The rack's side beams telescope, and this is the hidden middle piece that two outer channels slide on. Four a rack, 8,000 a year.

Take the beam's middle as datum. Inside, each outer channel is 58 high. Its lips keep your piece in, and their bends begin 18 from the inside of the web. Shut, the channels meet at the middle. Each has ten columns of 9 holes for M8, at 12.7 and then every 25.4, rows 17.5 above and below mid-height, with a window 10 wide and 15 high in each column.

Each channel pulls out by up to 228.6 and must still be bolted there. Your piece carries the fixed nuts. When shut, a 14 square nut, its corners cut by 1.6, stands on each channel's web at 266.7, and an end wall closes each channel at 296. The buyer needs marks to set all four beams alike. Paint is up to 0.1 a face.

How far the channels pull out sets the length. At 564 the piece reaches 282 each way, 14 short of the end walls when shut, and at full draw 53 still lies inside each channel.

The M8 nuts go behind holes at 215.9 and 241.3, the two outermost columns. Four bolts hold at every step but the last, where only the outer pair lines up.

It is a plain channel in 1.5 mm DC01, 56.8 high, which leaves 0.8 of play after four coats. The flanges are 18 wide and so end where the lips' bends begin. Their tips taper by 4 over the last 30, to find the way in.

A notch 25 deep and 20 wide at each end clears the square nut. Ticks 0.3 deep sit behind every window, with longer ones at steps 0, 5 and 9.

A laser cuts the outline and holes and engraves the ticks; two bends follow. Then the eight nuts are projection-welded on, and their threads are masked for the powder coat. Last, the step numbers are printed beside the ticks.

CAD program (CadQuery, mm):

```python
"""Beam centre. A channel along y that nests in two beam ends; origin at the middle of the web's outer face."""

import cadquery as cq

T, R = 2, 2  # the outer channels' sheet, and its inside bend radius
BEND = R + T  # from an outer face to the start of the flat
M8_HOLE = 9
BEAM_H = 62
BEAM_W = 24
STEP, STEPS, BOLT_ROWS = 25.4, 10, 35
COLUMN_Y = [(i + 0.5) * STEP for i in range(STEPS)]  # from the rack's middle
CENTRE_T, CENTRE_R, CENTRE_L = 1.5, 1.5, 564
SLIDE_PLAY = 1.2  # bare; the coats take up to 0.4 of it
CENTRE_H = BEAM_H - 2 * T - SLIDE_PLAY
CENTRE_W = BEAM_W - T - BEND  # its flanges end where the lips' bends begin
LEAD_IN = (30, 4)  # taper at each end of its flanges
CENTRE_NOTCH = (50, 20)  # clears the side screw's nut
INDEX_L, INDEX_W, INDEX_DEEP = (6, 12), 0.9, 0.3  # depth scale, read in a beam end's innermost window: ticks beside printed numbers
INDEX = [(s * y, INDEX_L[i in (0, STEPS // 2, STEPS - 1)]) for i, y in enumerate(COLUMN_Y) for s in (-1, 1)]  # long at steps 0, 5 and 9, the last

inside = (
    cq.Workplane("XY", origin=(CENTRE_T, 0, 0))
    .box(CENTRE_W, CENTRE_L, CENTRE_H - 2 * CENTRE_T, centered=(False, True, True))
    .edges("|Y and <X").fillet(CENTRE_R)
)
centre = (
    cq.Workplane("XY")
    .box(CENTRE_W, CENTRE_L, CENTRE_H, centered=(False, True, True))
    .edges("|Y and <X").fillet(CENTRE_R + CENTRE_T)
    .cut(inside)
)

bolt_holes = (
    cq.Workplane("YZ")
    .pushPoints([(s * y, z) for s in (-1, 1) for y in COLUMN_Y[-2:] for z in (-BOLT_ROWS / 2, BOLT_ROWS / 2)])
    .circle(M8_HOLE / 2)
    .extrude(CENTRE_T)
)
notches = (
    cq.Workplane("YZ")
    .pushPoints([(-CENTRE_L / 2, 0), (CENTRE_L / 2, 0)])
    .slot2D(*CENTRE_NOTCH)
    .extrude(CENTRE_T)
)
centre = centre.cut(bolt_holes).cut(notches)

lead_in = (
    cq.Workplane("XY")
    .polyline([(CENTRE_W, CENTRE_L / 2 - LEAD_IN[0]), (CENTRE_W, CENTRE_L / 2), (CENTRE_W - LEAD_IN[1], CENTRE_L / 2)])
    .close()
    .extrude(CENTRE_H, both=True)
)
centre = centre.cut(lead_in).cut(lead_in.mirror("XZ"))

for length in INDEX_L:
    ticks = (
        cq.Workplane("YZ")
        .pushPoints([(y, 0) for y, tick in INDEX if tick == length])
        .rect(INDEX_W, length)
        .extrude(INDEX_DEEP)
    )
    centre = centre.cut(ticks)

result = centre
```
